A user reads a cooler's water level from a coloured mark behind a front window. This part carries the mark and rides on a float.

Datum: the middle of the guide's bore, at the guide's top face. The bore is upright and 20 mm long, and narrows from 4.2 x 9.2 mm at its foot to 3.7 x 8.7 mm at its top. The long side points to the front. The float must travel 155 mm, from the lowest position, where this part rests on the guide, up to the guide's underside. The float has a socket 3 x 6 mm and 14 mm deep in soft foam, and about 32 g of lift in all.

The window is 16 mm wide, centred 5 mm to the left as seen from the front. Its back is 49.5 mm in front of the datum. It shows heights from 10 mm below to 170 mm above. Wet, with hard water; 30,000 a year.

Travel sets the length: 155 mm plus the 20 mm guide puts the shoulder for the float 175 mm below the datum. The stick is 3 x 8 mm, so it slides with at least 0.7 mm of play and can't turn by more than about 5 degrees, which keeps the mark facing the window.

At the top an arm 8 mm high runs forward. Its underside rests on the guide when the tank is low. It ends in a flag 18 mm wide and 10 mm high, centred on the window and 2 mm wider than it. With the stick upright, the flag runs about 4 mm behind the window, and it stays within the window's height at both ends of travel. But the play in the guide, about 0.95 mm over its 20 mm, lets the stick lean forward by 2.7 degrees under the arm's weight. From about 70 mm of lift upward the flag therefore touches the window. It presses there with less than 1 g, so the float still carries it up and its own weight still brings it down.

Below the shoulder a 5 mm tongue, 14 mm long, has two pairs of barbs, 8 mm wide, that bite into the foam.

Red polypropylene shows up well, doesn't rust and weighs only about 5.5 g here. The mould parts through the stick's thickness, so all outlines come out without slides.

The model, in CadQuery:

```python
"""Float stick. Its barbs bite into the float; its arm rests on the guide and carries the flag behind the level window."""

import cadquery as cq

RIB_DRAFT = 0.7
HALF_D = 222
WINDOW_AT = (-295, -178)
WINDOW_W = 16
INNER_BOSS = 14.5  # from the front panel's face to the tips of the bosses behind it
FLOAT_AT = (-290, -168)
STICK_T = 3
STICK_W = 8
FLOAT_TRAVEL = 155
GUIDE_H = 20

FLOAT_SOCKET = 14
STICK_NECK = 5
GUIDE_BACK = INNER_BOSS - HALF_D - FLOAT_AT[1]  # y of the plane where the guide's bracket meets the front panel's bosses, from the datum

reach, foot, aside = GUIDE_BACK - 5, -FLOAT_TRAVEL - GUIDE_H, WINDOW_AT[0] - FLOAT_AT[0]
stick = (
    cq.Workplane("YZ")
    .polyline([(STICK_W / 2, foot), (STICK_W / 2, 8), (reach, 8), (reach, 0), (-STICK_W / 2, 0), (-STICK_W / 2, foot)])
    .close()
    .extrude(STICK_T / 2, both=True)
)

neck = (
    cq.Workplane("YZ")
    .center(0, foot - FLOAT_SOCKET / 2)
    .rect(STICK_NECK, FLOAT_SOCKET)
    .extrude(STICK_T / 2, both=True)
)
stick = stick.union(neck)

for z in (1.5, -4.5):
    barb = (
        cq.Workplane("YZ")
        .center(0, foot - FLOAT_SOCKET / 2 + z)
        .polyline([(-STICK_W / 2, 2.5), (-STICK_NECK / 2, -2.5), (STICK_NECK / 2, -2.5), (STICK_W / 2, 2.5)])
        .close()
        .extrude(STICK_T / 2, both=True)
    )
    stick = stick.union(barb)

# The flag, drawn in by the draft towards both of its ends
flag_left = (
    cq.Workplane("ZY", origin=(0, reach, 4))
    .rect(10, 2.2)
    .extrude(WINDOW_W / 2 + 1 - aside, taper=RIB_DRAFT)
)
flag_right = (
    cq.Workplane("YZ", origin=(0, reach, 4))
    .rect(2.2, 10)
    .extrude(WINDOW_W / 2 + 1 + aside, taper=RIB_DRAFT)
)

result = stick.union(flag_left).union(flag_right)
```
